When an electric cylinder overruns its retracted end, the ball nut lands on a soft buffer. Its six screw heads would cut into that buffer, so a flat landing face is needed between them.

- Datum is the underside of the nut's flange. Six M6 cap screws pass through it on a 51 mm circle, at 45, 90, 135, 225, 270 and 315 degrees. Their heads are 10 mm wide and 6 high.
- The buffer is a polyurethane ring, 32 mm inside and 50 outside.
- A 25 mm screw turns through the middle.
- The barrel's bore is 63 mm.
- In the worst fault the buffer is squeezed by 10 mm at 5 kN/mm: 50 kN.
- Every millimetre of height lengthens the cylinder, so keep it within 10.
- No fixings of its own, please. 180 a year.

The nut's own screws can hold the ring, if their heads sink into it. Each head sits in an 11 mm wide pocket, 6.5 mm deep, on a 1.5 mm floor. With 6 mm heads the landing face stands 0.5 mm proud, and the total height is 8 mm.

The pockets run out through the rim. The ring is 60 mm outside and 27 inside, clear of barrel and screw.

The pockets also cut into the landing face. Of the buffer's 1,159 mm², about 870 still meet flat metal inside the rounded edges, so 50 kN gives about 57 MPa. Aluminium 6061-T6 bears that and adds little to the moving mass. The load passes straight through the ring into the nut's flange, not through the screws.

It is milled from plate or bar, with the holes and pockets cut from one side, and anodised. The pockets' edges on the landing face are rounded by 0.5 mm, from the same side and before the ring is anodised. Square edges would cut into the buffer as the heads would.

The part in build123d (millimetres):

```python
"""Stop ring. z = 0 is the face that lands on the buffer; the underside of the nut's flange lies on z = 8."""

import math
from typing import NamedTuple
from build123d import *

UP = (Align.CENTER, Align.CENTER, Align.MIN)


class Thread(NamedTuple):
    pitch: float
    core: float
    clear: float
    head: float
    sunk: float
    key: float
    sunk_key: float


METRIC = {4: Thread(0.7, 3.3, 4.5, 7, 8.96, 3, 2.5), 5: Thread(0.8, 4.2, 5.5, 8.5, 11.2, 4, 3), 6: Thread(1, 5, 6.6, 10, 13.44, 5, 4),
          8: Thread(1.25, 6.8, 9, 13, 17.92, 6, 5), 10: Thread(1.5, 8.5, 11, 16, 22.4, 8, 6), 12: Thread(1.75, 10.2, 13.5, 18, 26.88, 10, 8)}
NUT_PCD = 51
NUT_ANGLES = (45, 90, 135, 225, 270, 315)
STOP_RING, STOP_FLOOR = (27, 60, 8), 1.5  # it hides the heads of the nut's screws, and meets the rear buffer
STOP_EDGE_R = 0.5  # on the pockets' edges at the landing face, which would cut into the buffer if they were square


def circle_of(pcd, angles):
    return [(pcd / 2 * math.cos(math.radians(a)), pcd / 2 * math.sin(math.radians(a))) for a in angles]


NUT_HOLES = circle_of(NUT_PCD, NUT_ANGLES)

bore, od, t = STOP_RING
with BuildPart() as ring:
    Cylinder(od / 2, t, align=UP)
    Hole(bore / 2)
    with Locations(*NUT_HOLES):
        Hole(METRIC[6].clear / 2)
    with BuildSketch():
        with Locations(*[Rot(0, 0, a) * Pos(od / 2, 0) for a in NUT_ANGLES]):
            SlotCenterToCenter(od - NUT_PCD, METRIC[6].head + 1)
    extrude(amount=t - STOP_FLOOR, mode=Mode.SUBTRACT)
    fillet(ring.edges().filter_by(GeomType.LINE).group_by(Axis.Z)[0], STOP_EDGE_R)  # from the straight sides it runs on round each pocket's end

result = ring.part
```
